A robot's swivel works over ±150°. Its overtravel switch must trip 2° past either end and stay tripped as far as the hard stop at ±165°. Design the track that works the switch.

Datum: swivel axis and the underside of the base. The switch stands still. Its Ø18 roller spans heights 156 to 166; its centre rests at radius 331 and trips the switch at about 339, moving outward. It may go on to 350.

Your piece rides on the turning part, on two flat pads at radius 252, 18° either side of a line that points away from the roller at mid-swivel. Each pad is 46 wide, from height 186 to 220, with two M6 threads at 206, 22 apart. A fixed lug passes beneath, out to radius 306 and up to height 178.

Oil mist; 300 a year.

The switch must trip at 152°, which is 28° from the point opposite, so one track centred there serves both ends of the swivel. Its outer edge runs at radius 338 for 24° either side and pushes the roller's centre to 347. At the hard stop the roller is 15° from the middle, still on this dwell.

From the dwell, straight ramps fall to radius 316 at 35°. The resting roller reaches in to 322, so it meets the ramp gently, and the switch trips on the ramp near 27.5°, which is 152.5° of swivel: half a degree late, so the track as drawn misses the 2°. Each ramp must turn outward by 0.5°, with the dwell's end at 24.5° and the toe at 35.5°; the switch then trips at 28°.

The track's inner edge is at radius 311, outside the lug. Two feet rise from it, cross over the lug at height 186, 8 mm clear, and turn up against the pads.

All this is one piece of 3 mm DC01, laser-cut, with three bends in each foot. The running edges are ground and chamfered 0.5 mm for the roller, and zinc plating resists the mist.

The model, in CadQuery:

```python
"""Switch cam. z = 0 is the track's underside, 160 above the underside of the base; the z axis is the swivel axis, and x points away from the roller at mid-swivel."""

import math
import cadquery as cq

CLEAR = {6: 6.6}
EDGE_BREAK = 0.5  # on the edges that the roller runs on

CAM_FEET = (-18, 18)
CAM_PAD_R = 252
CAM_PAD_Z = 186
CAM_FOOT_HALF = 20
CAM_SCREWS = [(y, 206) for y in (-11, 11)]
GUARD_T = 3
CAM_Z, CAM_IN, CAM_BEND_R, CAM_TOE, CAM_DWELL = 160, 311, 317, (316, 35), (338, 24)


def polar(r, angle):
    return r * math.cos(math.radians(angle)), r * math.sin(math.radians(angle))


def switch_cam_track():
    """The ramps and the dwell, on which the roller runs."""
    (toe_r, toe), (dwell_r, dwell) = CAM_TOE, CAM_DWELL
    return (
        cq.Workplane("XY")
        .moveTo(*polar(dwell_r, -dwell))
        .threePointArc((dwell_r, 0), polar(dwell_r, dwell))
        .lineTo(*polar(toe_r, toe))
        .lineTo(*polar(CAM_IN, toe))
        .threePointArc((CAM_IN, 0), polar(CAM_IN, -toe))
        .lineTo(*polar(toe_r, -toe))
        .close()
        .extrude(GUARD_T)
        .faces("<Z or >Z")
        .edges()
        .filter(lambda e: math.hypot(e.positionAt(0.5).x, e.positionAt(0.5).y) > toe_r)
        .chamfer(EDGE_BREAK)
    )


def switch_cam_foot():
    """A foot at mid-swivel, bent at a radius of one thickness, with its screw holes."""
    t = GUARD_T
    shelf = CAM_PAD_Z - CAM_Z  # underside of the level leg
    top = shelf + 2 * t + 23
    foot = (
        cq.Workplane("XZ")
        .moveTo(CAM_PAD_R, top)
        .lineTo(CAM_PAD_R, shelf + 2 * t)
        .tangentArcPoint((CAM_PAD_R + 2 * t, shelf), relative=False)
        .lineTo(CAM_BEND_R - 3 * t, shelf)
        .tangentArcPoint((CAM_BEND_R - 2 * t, shelf - t), relative=False)
        .lineTo(CAM_BEND_R - 2 * t, 2 * t)
        .tangentArcPoint((CAM_BEND_R, 0), relative=False)
        .lineTo(CAM_BEND_R + 1, 0)  # runs 1 into the track
        .lineTo(CAM_BEND_R + 1, t)
        .lineTo(CAM_BEND_R, t)
        .tangentArcPoint((CAM_BEND_R - t, 2 * t), relative=False)
        .lineTo(CAM_BEND_R - t, shelf - t)
        .tangentArcPoint((CAM_BEND_R - 3 * t, shelf + t), relative=False)
        .lineTo(CAM_PAD_R + 2 * t, shelf + t)
        .tangentArcPoint((CAM_PAD_R + t, shelf + 2 * t), relative=False)
        .lineTo(CAM_PAD_R + t, top)
        .close()
        .extrude(CAM_FOOT_HALF, both=True)
    )
    holes = (
        cq.Workplane("YZ", origin=(CAM_PAD_R - 1, 0, 0))
        .pushPoints([(y, z - CAM_Z) for y, z in CAM_SCREWS])
        .circle(CLEAR[6] / 2)
        .extrude(t + 2)
    )
    return foot.cut(holes)


# bend relief
relief = cq.Workplane("XY", origin=(CAM_BEND_R - 3 * GUARD_T, 0, 0)).box(
    3 * GUARD_T, 2 * (CAM_FOOT_HALF + GUARD_T), GUARD_T, centered=(False, True, False)
)
foot = switch_cam_foot()

result = switch_cam_track()
for angle in CAM_FEET:
    result = result.cut(relief.rotate((0, 0, 0), (0, 0, 1), angle))
    result = result.union(foot.rotate((0, 0, 0), (0, 0, 1), angle))
```
